Four of these go into every remote of a toy, 400,000 a year. One design must serve both ends of a row of AA cells: at plus it touches the cell's pip; at minus it carries a coil spring (6 mm outside, 4.8 mm inside) that is soldered on and must sit central.

Datum: the floor of the cell box, at the wall behind the contact. The cells' axis is 7.5 mm above the floor, and the lid is 15 mm above it. The contact drops into a slot 9.95 mm wide at the floor, 10.2 mm at its mouth, and 1 mm deep. In front of it, two shoulders 6.4 mm apart reach 2.1 mm from the wall. They must keep a reversed cell's flat end off the metal, while a proper pip, at least 1 mm high, still makes contact.

Below, the floor is 1.6 mm thick with a slit of 3.6 by 1 mm; a 1 mm wire is soldered on behind it. The spring pushes with up to 8 N, and the current is about 0.1 A.

The wall backs the contact, so it needs no spring of its own, and plain 0.3 mm steel strip will do. At 400,000 a year it is pierced, embossed, lanced and notched in a progressive die, then nickel plated to take solder and stay clean.

The plate is 10 mm wide, just tight in the slot's floor, and 11 mm high. An embossed pip on the cells' axis does both jobs. It is 1.2 mm high, so its top lies 1.5 mm from the wall. With the plate on the wall, that is 0.6 mm behind the shoulders: a reversed flat end stops short of it, and a 1 mm cell pip reaches it with 0.4 mm to spare. But a plain plate would not stay there. It is 0.3 mm thick in a slot 1 mm deep, so it could stand 0.7 mm forward, and its pip would then pass the shoulders by 0.1 mm and touch a reversed cell. So the plate has two tongues 1 mm wide, lanced 4 mm to either side of the pip's axis and bent 0.7 mm forward behind the shoulders. Their free ends point up, so that they slide into the slot without catching, and stand level with the pip's axis. There the draft that widens the slot also makes it nearly 0.2 mm deeper, and the plate keeps that much play: the pip stays 0.4 mm behind the shoulders.

The pip's foot is 4.8 mm across, as wide as the spring's bore, and its top 2.4 mm. The spring still goes on, because the pip's flank leans at 45 degrees away from the round 0.6 mm wire. For the same reason a 4.4 mm foot would let the spring sit 0.38 mm off centre, and it has only 0.2 mm to each shoulder. The 4.8 mm foot holds it within 0.18 mm.

A tail 3.2 mm wide passes the slit and stands 4.4 mm out behind the floor. Its 1.5 mm hole holds the wire during soldering.

The model, in CadQuery:

```python
"""Cell contact. . A plate with a solder tail, two tongues that keep it on the wall, and an embossed pip, which meets a cell's plus end or centres a spring."""

import cadquery as cq

CELL_Z = -16.9
BOX_FLOOR = -9.4
CONTACT_T, CONTACT_W, CONTACT_H, PIP_D, PIP_H = 0.3, 10, 11, 2.4, 1.2
CONTACT_AXIS = BOX_FLOOR - CELL_Z
TAIL_W, TAIL_LENGTH, TAIL_HOLE = 3.2, 6, 1.5
TONGUE_Y, TONGUE_W, TONGUE_LENGTH, TONGUE_REACH = 4, 1, 3, 0.7  # plate and reach together are as deep as the slot's floor


def cone(x):
    """The pip's cone, which stands on the plane at x and narrows forward."""
    return (
        cq.Workplane("XY", origin=(0, 0, CONTACT_AXIS))
        .polyline([(x, 0), (x, PIP_D / 2 + PIP_H), (x + PIP_H, PIP_D / 2), (x + PIP_H, 0)])
        .close()
        .revolve(360, (0, 0, 0), (1, 0, 0))
    )


plate = cq.Workplane("YZ").rect(CONTACT_W, CONTACT_H, centered=(True, False)).extrude(CONTACT_T)
tail = (
    cq.Workplane("YZ", origin=(0, 0, -TAIL_LENGTH))
    .rect(TAIL_W, TAIL_LENGTH, centered=(True, False))
    .extrude(CONTACT_T)
)
tail_hole = (
    cq.Workplane("YZ", origin=(-1, 0, TAIL_W / 2 - TAIL_LENGTH))
    .circle(TAIL_HOLE / 2)
    .extrude(2)
)
part = plate.union(tail).union(cone(CONTACT_T)).cut(cone(0)).cut(tail_hole)

# Two tongues, each sheared free but for its lower end, and bent forward behind the shoulders
fold = CONTACT_AXIS - TONGUE_LENGTH
for y in (-TONGUE_Y, TONGUE_Y):
    window = (
        cq.Workplane("XZ", origin=(0, y, 0))
        .polyline([(-1, fold), (1, fold), (1, CONTACT_AXIS + 0.1), (-1, CONTACT_AXIS + 0.1)])
        .close()
        .extrude(TONGUE_W / 2 + 0.05, both=True)
    )
    tongue = (
        cq.Workplane("XZ", origin=(0, y, 0))
        .polyline([(0, fold), (CONTACT_T, fold), (CONTACT_T + TONGUE_REACH, CONTACT_AXIS), (TONGUE_REACH, CONTACT_AXIS)])
        .close()
        .extrude(TONGUE_W / 2, both=True)
    )
    part = part.cut(window).union(tongue)

result = part
```
